- Closes the rear of a valve hood on a forestry head. It stays on when the hood is lifted off.
- Datum: crown of the stem channel, in mm; x across, y to the rear, z up.
- Frame wall at x = 110; underside of the hood's top at z = 600, sloping down from x = 351 to z = 559 at x = 410; the hood's sheet ends where its underside meets this cover's inner face; lower edge wanted near z = 200.
- Two bars with M10 threads at x = 155 and 230. One has an upright face at y = 288, z = 250; the other's face leans forward 16.4° and passes through y = 240, z = 543.
- A slanting corner plate meets it at x = 410 (z = 559), x = 405 (z = 380) and x = 421 (z = 203).
- Seven hoses pass through, six of them hydraulic at up to 250 bar, filling x = 310 to 372 up to z = 449. They are in place before the cover.
- Branch strikes, snow and rain. 60 a year.

The two bars set two planes, so I make the cover as one sheet with a single 16.4° bend at z = 380. It is 4 mm S235, laser-cut and folded to an 8 mm inside radius: stiff enough for a cover that meets branches, and easy to weld to the corner plate.

The hoses decide the main cut-out. A closed hole would mean undoing seven hoses to take the cover off, so the gate is open at the lower edge and the sheet slides over them. It spans x = 302 to 380 and rises to z = 462, past the bend, and a rubber edge strip 3 mm thick covers its cut edge. A gate from x = 308 to 378 and up to z = 452 would leave 2 mm beside the bundle but only 1.5 mm between the topmost hose and the gate's inner upper edge. Both are too little: the chain oil hose lies there, and would chafe through on a bare cut edge as the head shakes. The hydraulic hoses, which jerk as the pressure changes, would come within 4 mm of that gate's side and be at risk too. With the larger gate and the strip, 5 mm stays free beside the bundle and at least 4 mm above it. The strip is pushed over the edge and glued after painting, in three lengths that meet at the upper corners; it isn't drawn.

Four 11 mm holes match the M10 threads and leave play for a welded sheet. The edge by the frame wall stands 1 mm clear.

CAD program (OpenSCAD, mm):

```openscad
// Hood back. The hoses to the saw and the rear knife leave through its gate

$fn = 96;
eps = 0.01;

WALL = 8;
SKIN = 4;
CLEAR_10 = 11;
NEAR_WALL_X = 102;
NEAR_FACE = NEAR_WALL_X + WALL;
HOOD_TOP = 604;
HOOD_HEM = 203;
HOOD_BACK_Y = 292;
HOOD_INSIDE = [250, 0, 400];
HOSE_GATE = [302, 380, 462];  // its sides and top, with room for a rubber edge strip 3 mm thick, which isn't drawn
BAR_HOLES = [45, 120];

// A plane through three points, moved in by the skin: its outward normal and its distance from the origin
function facet(points, skin = SKIN) =
    let (c = cross(points[1] - points[0], points[2] - points[0]),
         n = c / norm(c),
         out = n * (points[0] - HOOD_INSIDE) > 0 ? n : -n)
    [out, out * points[0] - skin];

// The point that three planes share
function meet(a, b, c) =
    (a[1] * cross(b[0], c[0]) + b[1] * cross(c[0], a[0]) + c[1] * cross(a[0], b[0]))
    / (a[0] * cross(b[0], c[0]));

// The hood's planes, on the inner skin
wall = NEAR_FACE + 1;
hem = facet([[0, 0, HOOD_HEM], [1, 0, HOOD_HEM], [0, 1, HOOD_HEM]], 0);
crown = facet([[0, 0, HOOD_TOP], [1, 0, HOOD_TOP], [0, 1, HOOD_TOP]]);
shoulder = facet([[352, 0, HOOD_TOP], [352, 1, HOOD_TOP], [415, 0, 560]]);
corner = facet([[482, 105, 368], [415, 232, 560], [410, 288, 372]]);
nape = facet([[0, 226, HOOD_TOP], [1, 226, HOOD_TOP], [0, HOOD_BACK_Y, 380]]);
back = facet([[0, HOOD_BACK_Y, 0], [1, HOOD_BACK_Y, 0], [0, HOOD_BACK_Y, 1]]);

// The fold between nape and back
radius = 2 * SKIN;
lean = atan2(nape[0].z, nape[0].y);
setback = radius * tan(lean / 2);
fold = meet(nape, back, corner);
fold_low = fold.z - setback;

// The nape's far edge, as x and the way up the sheet from the fold
nape_edge = [for (p = [fold, meet(nape, shoulder, corner), meet(nape, crown, shoulder)])
    [p.x, (p.z - fold.z) / cos(lean)]];
fold_x = lookup(setback, [for (p = nape_edge) [p.y, p.x]]);

hem_x = meet(back, hem, corner).x;
back_x = lookup(fold_low, [[HOOD_HEM, hem_x], [fold.z, fold.x]]);

// The point (y, z) of the nape's outer skin nearest to the given one
nape_out = [cos(lean), sin(lean)];
function on_nape(near) = near - nape_out * ((near - [HOOD_BACK_Y, 380]) * nape_out);

// An upright sheet with its inner skin on y = 0
module sheet(points) {
    translate([0, SKIN, 0])
        rotate([90, 0, 0])
            linear_extrude(SKIN)
                polygon(points);
}

module along_x(from, to) {
    translate([from, 0, 0])
        rotate([90, 0, 90])
            linear_extrude(to - from)
                children();
}

module nape_flat() {
    translate([0, fold.y, fold.z])
        rotate([lean, 0, 0])
            sheet([
                [wall, setback],
                [fold_x, setback],
                nape_edge[1],
                nape_edge[2],
                [wall, nape_edge[2].y]
            ]);
}

module back_flat() {
    translate([0, fold.y, 0])
        sheet([[wall, HOOD_HEM], [hem_x, HOOD_HEM], [back_x, fold_low], [wall, fold_low]]);
}

// The bend reaches into both flats by eps
module bend() {
    steps = 8;
    outer = radius + SKIN;
    tail = eps * [-sin(lean), cos(lean)];
    along_x(wall, fold_x)
        translate([fold.y - radius, fold_low])
            polygon([
                [radius, -eps],
                [outer, -eps],
                for (i = [0:steps]) outer * [cos(lean * i / steps), sin(lean * i / steps)],
                outer * nape_out + tail,
                radius * nape_out + tail,
                for (i = [steps:-1:0]) radius * [cos(lean * i / steps), sin(lean * i / steps)]
            ]);
}

module hose_gate() {
    middle = on_nape([HOOD_BACK_Y - 20, HOSE_GATE[2]]);
    edge = [for (s = [20, -20]) middle + nape_out * s];
    along_x(HOSE_GATE[0], HOSE_GATE[1])
        polygon([
            edge[0],
            edge[1],
            [edge[1].x, HOOD_HEM - eps],
            [HOOD_BACK_Y + 20, HOOD_HEM - eps]
        ]);
}

// Holes for one cover bar, from a point (y, z) on the outer skin
module bolt_holes(spot, tilt) {
    for (reach = BAR_HOLES)
        translate([NEAR_FACE + reach, spot.x, spot.y])
            rotate([tilt - 90, 0, 0])
                translate([0, 0, -SKIN - eps])
                    cylinder(d = CLEAR_10, h = SKIN + 2 * eps);
}

difference() {
    union() {
        nape_flat();
        bend();
        back_flat();
    }
    hose_gate();
    bolt_holes([HOOD_BACK_Y, 250], 0);
    bolt_holes(on_nape([245, 545]), lean);
}
```
